Inside a server sled, two steel sheets, each 1 mm thick, lie 2.8 mm apart. A docking lever and its release button swing in that gap. We need one pin design for four places: the two pivots, the lever's stop and the anchor of its spring.

The lever is 2 mm thick and the button 2.4 mm; both are bored 4.2 mm. The worst load is 1,000 N across the pin, from the lever, near the middle of the gap. The pin must also hold the sheets together at their spacing.

Nothing may stand proud outside. One sheet slides along the enclosure's bay, and drive carriers pass 0.2 mm from the other. The holes in both sheets will be made to suit your pin. Dry indoor air. Volume: 160,000 a year.

The pin has to space the sheets, tie them and carry a pivot, all within 4.8 mm. A shouldered shape does this: a 4 mm body, 2.8 mm long, between two 3 mm stubs. The shoulders set the gap, and the body gives the 4.2 mm bores 0.2 mm of play.

Both ends are staked into countersinks, where they spread from 3 to 4 mm over 0.5 mm of depth. They finish flush, which a pan head or a domed rivet would not.

The load splits about evenly, so each stub sees 500 N on 7.07 mm², or 71 MPa in shear. Soft steel is enough, and staking needs it soft.

Cold heading suits the stepped round shape and 160,000 pieces a year. The material is C10C with a zinc coat.

CAD program (CadQuery, mm):

```python
"""Pivot pin."""

import cadquery as cq

SHEET = 1
CHANNEL = (SHEET, 3.8)
PIN_D = 4
STUB_D = 3
STAKE_D = 4

top, head = CHANNEL[1] + SHEET, (STAKE_D - STUB_D) / 2

result = (
    cq.Workplane("XZ")
    .polyline(
        [
            (0, 0),
            (STAKE_D / 2, 0),
            (STUB_D / 2, head),
            (STUB_D / 2, CHANNEL[0]),
            (PIN_D / 2, CHANNEL[0]),
            (PIN_D / 2, CHANNEL[1]),
            (STUB_D / 2, CHANNEL[1]),
            (STUB_D / 2, top - head),
            (STAKE_D / 2, top),
            (0, top),
        ]
    )
    .close()
    .revolve(360, (0, 0, 0), (0, 1, 0))
)
```
